In a ball screw, 6 mm balls must leave the worm's track after one and a half turns and return to its start. This part makes the return path; make it in two equal pieces, so that it can be filled with greased balls on the bench.

Heights are from the worm's axis. The balls run on a 12.5 mm radius with 11.2 mm lead. The nut has a flat at 19 mm, with two 8.3 mm holes square to it. Their centres lie 12.5 mm to either side of the axis and 8.8 mm before and behind the middle. They narrow to 6.6 mm at a height of 8.9 mm and open into the nut's 26 mm bore. The worm is 24 mm across, and the floor of its right-hand track is 9.4 mm from the axis. A strap with its underside at 31 mm keeps the tube in its holes, with 0.1 mm play in height. The cylinder wall is 35 mm from the axis.

Balls strike the pick-up edge constantly, in oil. 6,000 pieces a year.

Each piece is half of a U-shaped tube, split lengthwise. It is formed from 0.8 mm DC01 strip, which takes the bends easily, then carbonitrided against the balls' wear.

The tube is 8 mm outside and 6.4 mm inside, so 6 mm balls run freely in single file. Bends of 8 mm radius on the centre line join two legs 30.6 mm apart. Each half stops 0.1 mm short of the middle plane, so the pair closes in its holes without binding.

One leg of each half carries a tongue that reaches 5.2 mm further down, into the worm's track, and lifts the balls out. Its back is ground to a 14° bevel, which brings the tip close to the track's floor and under the ball. Turned round, the second half puts its tongue on the other leg. One shape therefore serves both directions of steering.

CAD program (CadQuery, mm):

```python
"""Ball guide. Half of the return tube. Its tongue dips into the worm's track and lifts the balls out.

Heights run along y, from the worm's axis; x runs through both legs, askew to the worm.
"""

from math import hypot
import cadquery as cq

LEAD = 11.2
TRACK_R = 12.5
CIRCUIT_TURNS = 1.5
LEG_X = CIRCUIT_TURNS * LEAD / 2 + 0.4  # each leg of the guide from the circuit's middle, along the worm's axis
GUIDE_D, GUIDE_T, GUIDE_BEND, GUIDE_FOOT = 8, 0.8, 8, 9
TONGUE, TONGUE_EDGES, TONGUE_TURN, TONGUE_TIP, TONGUE_BEVEL = 5.2, (-1.8, 1.4), 50, 0.15, 14
GUIDE_PLAY = 0.1
GUIDE_FLAT = 19
GUIDE_SPAN = hypot(TRACK_R, LEG_X)


def guide_line(foot=GUIDE_FOOT):
    top = GUIDE_FLAT + GUIDE_BEND
    return (
        cq.Workplane("XY")
        .moveTo(-GUIDE_SPAN, foot)
        .lineTo(-GUIDE_SPAN, GUIDE_FLAT)
        .tangentArcPoint((GUIDE_BEND, GUIDE_BEND))
        .lineTo(GUIDE_SPAN - GUIDE_BEND, top)
        .tangentArcPoint((GUIDE_BEND, -GUIDE_BEND))
        .lineTo(GUIDE_SPAN, foot)
    )


def tongue_bevel():
    """The block that is ground off the back of the guide's tongue, on the side towards the worm."""
    return (
        cq.Workplane("XY")
        .box(GUIDE_D, 2 * TONGUE, 1, centered=(True, True, False))
        .rotate((0, 0, 0), (1, 0, 0), TONGUE_BEVEL)
        .translate((0, 0, GUIDE_D / 2 - GUIDE_T + TONGUE_TIP))
        .rotate((0, 0, 0), (0, 1, 0), -TONGUE_TURN)
        .translate((GUIDE_SPAN, GUIDE_FOOT - TONGUE, 0))
    )


r = GUIDE_D / 2
half_ring = (
    cq.Sketch()
    .circle(r)
    .circle(r - GUIDE_T, mode="s")
    .push([(0, GUIDE_PLAY + r / 2)])
    .rect(2 * r, r, mode="i")
)
guide = (
    cq.Workplane("XZ", origin=(-GUIDE_SPAN, GUIDE_FOOT, 0))
    .placeSketch(half_ring)
    .sweep(guide_line())
)

tongue_section = (
    cq.Sketch()
    .circle(r)
    .circle(r - GUIDE_T, mode="s")
    .push([(TONGUE_EDGES[0] - r / 2, TONGUE_EDGES[1] + r / 2)])
    .rect(r, r, mode="i")
)
tongue = (
    cq.Workplane("XZ", origin=(GUIDE_SPAN, GUIDE_FOOT, 0))
    .placeSketch(tongue_section)
    .extrude(TONGUE)
)

# its back is bevelled, so that the tip lies close to the track's floor and gets under the balls
result = guide.union(tongue).cut(tongue_bevel())
```
